A servo motor bolts to its machine by this piece, which also carries the front bearing. All depths are behind the mounting face.

Requirements:
- Machine side: pilot 60 j6, 2.5 high; four M8 screws on 115 at the diagonals; room 120 square.
- Housing: 97 square, its corners hollowed to 50 mm from the axis for the M8 heads, face at 8 mm, bore 90.5 JS6, eight M3 threads on 96.5 from 22.5°. This joint must be watertight and carry 21 N m.
- Bearing: outer ring 35 x 11, from 6 to 17 mm, loaded with 390 N radially and 150 N axially. Its inner ring, 21.4 across, is secured on the shaft from the front, after assembly.
- Behind the bearing, a retaining plate 48 across and 3 thick has M3 threads on a 40 circle at 90, 210 and 330°, and a 3 mm dowel at radius 21, 270°.
- End winding, 56 to 85 across, begins at 14.95 mm; the rotor at 21.5 mm.
- Bearing axis square to the mounting face. 500 a year.

Five hundred a year do not repay a casting tool, so this is a slice of 6061-T6 bar, turned on both sides, then squared to 105 and drilled. Bearing seat and housing spigot both open to the rear and can be cut in one chucking, which keeps them concentric.

The spigot is 90.49 js6, a transition fit, with an O-ring groove 2 wide. Its back stops at 14 mm, 0.95 short of the winding's insulator. The M3 heads sink into counterbores and end 1.5 mm below the mounting face.

The bearing seat ends at 16.75, so the ring stands 0.25 proud and the plate clamps the ring, not the flange. A rim of 48.3 bore centres the plate, and a reamed hole takes its dowel. The retaining screws enter inside the pilot; their holes pass 0.8 mm from the seat. A throat of 26 lets the shaft's retainer in from the front.

CAD program (FreeCAD, mm):

```python
"""Flange. Mounting flange and front end shield; z = 0 is the mounting face."""

import math
import FreeCAD as App
import Part
from FreeCAD import Vector

LEAD_IN = 0.5  # chamfer on pilot, spigot, the rim's bore and the mounting face's edge
EDGE = 0.3  # broken edge
REGISTER_PLAY = 0.01  # the mean of a transition fit, off the spigot
M3_CLEAR = 3.4
GLAND_W, GLAND_DEEP = 2, 1.15  # O-ring groove: 23 % squeeze of a 1.5 cord in the housing's bore
FLANGE_SQUARE, FLANGE_CORNER_D, FLANGE_T = 105, 136, 8
MOUNT_PCD, MOUNT_D = 115, 9
PILOT_D, PILOT_H = 60, 2.5
RECESS_D, RECESS_AT = 50, 1
THROAT_D = 26
FLANGE_SCREW_PCD, FLANGE_SCREWS = 96.5, 8
FLANGE_CBORE_D, FLANGE_SCREW_AT = 6.5, 4.5
FLANGE_SCREW_ANGLES = [(k + 0.5) * 360 / FLANGE_SCREWS for k in range(FLANGE_SCREWS)]
DIAGONALS = [45, 135, 225, 315]
RETAINER_PCD, RETAINER_ANGLES = 40, [90, 210, 330]
RETAINER_CBORE_D, RETAINER_SCREW_AT = 6, 4.2
FRONT_GLAND_AT = 9.5
FLANGE_BACK_AT = 14
FRONT_BEARING_D, FRONT_BEARING_W = 35, 11
FRONT_BEARING_AT = 6
FRONT_BEARING_END_AT = FRONT_BEARING_AT + FRONT_BEARING_W
NIP = 0.25  # a clamped ring stands proud of its seat by more than their tolerances, 0.17 together
FRONT_HUB_END_AT = FRONT_BEARING_END_AT - NIP
RETAINER_D = 48
NEST_D, NEST_RIM_D, NEST_RIM_AT = RETAINER_D + 0.3, 53, 18.5  # a rim on the flange's back centres the plate
PIN_D = 3
PIN_R = 21
PIN_ANGLE = 270
PIN_HOLE_D = PIN_D - 0.02
PIN_CORE_D = 2.8
PIN_DRILL_L = 6.5
FRONT_BORE = 90.5


def polar(r, angle):
    return r * math.cos(math.radians(angle)), r * math.sin(math.radians(angle))


def on_circle(pcd, angles):
    return [polar(pcd / 2, angle) for angle in angles]


def chamfered(corners):
    """Points (radius, 0, z) of a turned outline from corners (diameter, z) or (diameter, z, chamfer)."""
    spots = [Vector(corner[0] / 2, 0, corner[1]) for corner in corners]
    points = []
    for k, (spot, corner) in enumerate(zip(spots, corners)):
        if len(corner) == 3:
            points += [spot + (other - spot).normalize() * corner[2] for other in (spots[k - 1], spots[(k + 1) % len(spots)])]
        else:
            points.append(spot)
    return points


def turned(corners):
    """The solid that the outline gives when revolved about Z."""
    points = chamfered(corners)
    face = Part.Face(Part.makePolygon(points + points[:1]))
    return face.revolve(Vector(0, 0, 0), Vector(0, 0, 1), 360)


def ring(outer, inner, z0, z1):
    return turned([(inner, z0), (outer, z0), (outer, z1), (inner, z1)])


FLANGE_FRONT = [
    (THROAT_D, RECESS_AT, EDGE), (RECESS_D, RECESS_AT), (RECESS_D, -PILOT_H, EDGE),
    (PILOT_D, -PILOT_H, LEAD_IN), (PILOT_D, 0), (FLANGE_CORNER_D, 0, LEAD_IN),
]
FRONT_SPIGOT_D = FRONT_BORE - REGISTER_PLAY
FLANGE_BACK = [
    (FLANGE_CORNER_D, FLANGE_T, EDGE), (FRONT_SPIGOT_D, FLANGE_T), (FRONT_SPIGOT_D, FLANGE_BACK_AT, LEAD_IN),
    (NEST_RIM_D, FLANGE_BACK_AT), (NEST_RIM_D, NEST_RIM_AT, EDGE),
]
FLANGE_BORE = [
    (NEST_D, NEST_RIM_AT, LEAD_IN), (NEST_D, FRONT_HUB_END_AT),
    (FRONT_BEARING_D, FRONT_HUB_END_AT, EDGE), (FRONT_BEARING_D, FRONT_BEARING_AT), (THROAT_D, FRONT_BEARING_AT),
]


def drill_point(d):
    """Length of a carbide drill's 140 degree point."""
    return d / 2 / math.tan(math.radians(70))


def stepped_hole(d, core, length, drill_l):
    """A blind thread or reamed hole with its core hole, from z = 0 downward."""
    return turned([(0, 0), (d, 0), (d, -length), (core, -length), (core, -drill_l), (0, -drill_l - drill_point(core))])


flange = turned(FLANGE_FRONT + FLANGE_BACK + FLANGE_BORE)
flange = flange.cut(ring(FRONT_BORE, FRONT_SPIGOT_D - 2 * GLAND_DEEP, FRONT_GLAND_AT, FRONT_GLAND_AT + GLAND_W))

# square outline, chamfered around the mounting face
bevel = LEAD_IN - 0.01
square = Part.makeBox(FLANGE_SQUARE, FLANGE_SQUARE, NEST_RIM_AT, Vector(-FLANGE_SQUARE / 2, -FLANGE_SQUARE / 2, 0))
square = square.makeChamfer(bevel, [e for e in square.Edges if e.BoundBox.ZMax < 0.01])
front = FLANGE_SQUARE - 2 * bevel
square = square.fuse(Part.makeBox(front, front, PILOT_H, Vector(-front / 2, -front / 2, -PILOT_H)))
flange = flange.common(square.removeSplitter())

for x, y in on_circle(MOUNT_PCD, DIAGONALS):
    flange = flange.cut(Part.makeCylinder(MOUNT_D / 2, NEST_RIM_AT, Vector(x, y, 0)))
    flange = flange.cut(Part.makeCone(MOUNT_D / 2 + EDGE, 0, MOUNT_D / 2 + EDGE, Vector(x, y, 0)))

for x, y in on_circle(FLANGE_SCREW_PCD, FLANGE_SCREW_ANGLES):
    flange = flange.cut(Part.makeCylinder(M3_CLEAR / 2, NEST_RIM_AT, Vector(x, y, 0)))
    flange = flange.cut(Part.makeCylinder(FLANGE_CBORE_D / 2, FLANGE_SCREW_AT, Vector(x, y, 0)))
    flange = flange.cut(Part.makeCone(FLANGE_CBORE_D / 2 + EDGE, 0, FLANGE_CBORE_D / 2 + EDGE, Vector(x, y, 0)))

for x, y in on_circle(RETAINER_PCD, RETAINER_ANGLES):
    flange = flange.cut(Part.makeCylinder(M3_CLEAR / 2, NEST_RIM_AT, Vector(x, y, 0)))
    flange = flange.cut(Part.makeCylinder(RETAINER_CBORE_D / 2, RETAINER_SCREW_AT, Vector(x, y, 0)))

pin_hole = stepped_hole(PIN_HOLE_D, PIN_CORE_D, PIN_DRILL_L - 1, PIN_DRILL_L)  # for the dowel
flange = flange.cut(pin_hole.translated(Vector(*polar(PIN_R, PIN_ANGLE), FRONT_HUB_END_AT)))

result = flange.removeSplitter()
Part.show(result)
```
